A robot's flipper waves on this shaft. Measured outward along its axis from the inner face of the driving crank, the crank fills 0 to 5 mm, a plain bush of 8 mm bore lies from 5.1 to 15.1 mm, and the flipper's socket, 10.5 mm across, reaches to 35 mm, with a flat 3.75 mm from the axis from 24.5 mm on. The crank has a D-shaped hole with its flat 2.8 mm from the axis, on the same side as the socket's, and an M3 screw enters through that flat at 2.5 mm. A visitor may pull the flipper's tip, 59 mm off the axis, outward with 50 N. Indoors; 60 a year for two per robot.

The outward pull bends the shaft with 50 N x 59 mm = 2,950 N mm where it leaves the bush. A journal of 7.95 mm is stressed to 60 MPa there, easy for stainless 303, which also turns well and won't rust in a plain bush.

Beyond the bush the shaft grows to 10 mm. The shoulder, at 15.2 mm, takes an inward push, and 0.1 mm remains free at each end of the bush. Outward, the crank bears on the bush.

The crank's end has a flat at 2.8 mm and a tapped M3 cross hole. The screw draws flat onto flat, so there is no play in turning, and its shank holds the shaft against the pull. The shaft stands 1 mm past the crank, which doubles the metal beside that hole to 2 mm.

An 11 mm flat at the other end keys the glued flipper. Both flats face the same way, so one clamping mills them.

The part in FreeCAD (millimetres):

```python
"""Flipper shaft."""

import math
import FreeCAD as App
import Part
from FreeCAD import Vector


def broken(*points):
    """A turned contour of (diameter, z); a third number chamfers that corner."""
    out = []
    for k, (d, z, *size) in enumerate(points):
        if not size:
            out.append((d, z))
            continue
        for d1, z1, *_ in (points[k - 1], points[(k + 1) % len(points)]):
            share = size[0] / math.hypot((d1 - d) / 2, z1 - z)
            out.append((d + (d1 - d) * share, z + (z1 - z) * share))
    return out


FLANGED_BUSH_BORE = 8  # shaft diameter
FLANGED_BUSH_L = 10  # length in all, flange included
CRANK_T = 5
ARM_FLOAT = 0.1  # at each end of the bush
ARM_SHAFT_D, ARM_SHAFT_L, ARM_JOURNAL_D, ARM_JOURNAL_L = 10, 35, FLANGED_BUSH_BORE - 0.05, CRANK_T + FLANGED_BUSH_L + 2 * ARM_FLOAT
ARM_SEAT_FLAT, ARM_NOSE, ARM_TANG_L, ARM_TANG_FLAT = 2.8, 1, 11, 3.5  # the nose stands past the crank, as a wall for the cross hole
ARM_SHAFT = broken((0, -ARM_NOSE), (ARM_JOURNAL_D, -ARM_NOSE, 0.4), (ARM_JOURNAL_D, ARM_JOURNAL_L),
                   (ARM_SHAFT_D, ARM_JOURNAL_L, 0.2), (ARM_SHAFT_D, ARM_SHAFT_L, 0.4), (0, ARM_SHAFT_L))


def section(contour):
    """The half section of a turned piece."""
    points = [Vector(d / 2, 0, z) for d, z in contour]
    return Part.Face(Part.makePolygon(points + points[:1]))


shaft = section(ARM_SHAFT).revolve(Vector(0, 0, 0), Vector(0, 0, 1), 360)
seat = Part.makeBox(10, 2, ARM_NOSE + CRANK_T, Vector(-5, ARM_SEAT_FLAT, -ARM_NOSE))
cross_hole = Part.makeCylinder(3 / 2, 2 * ARM_SHAFT_D, Vector(0, -ARM_SHAFT_D, CRANK_T / 2), Vector(0, 1, 0))
tang = Part.makeBox(10, 2, ARM_TANG_L, Vector(-5, ARM_TANG_FLAT, ARM_SHAFT_L - ARM_TANG_L))
shaft = shaft.cut(seat).cut(cross_hole).cut(tang)

result = shaft
Part.show(result)
```
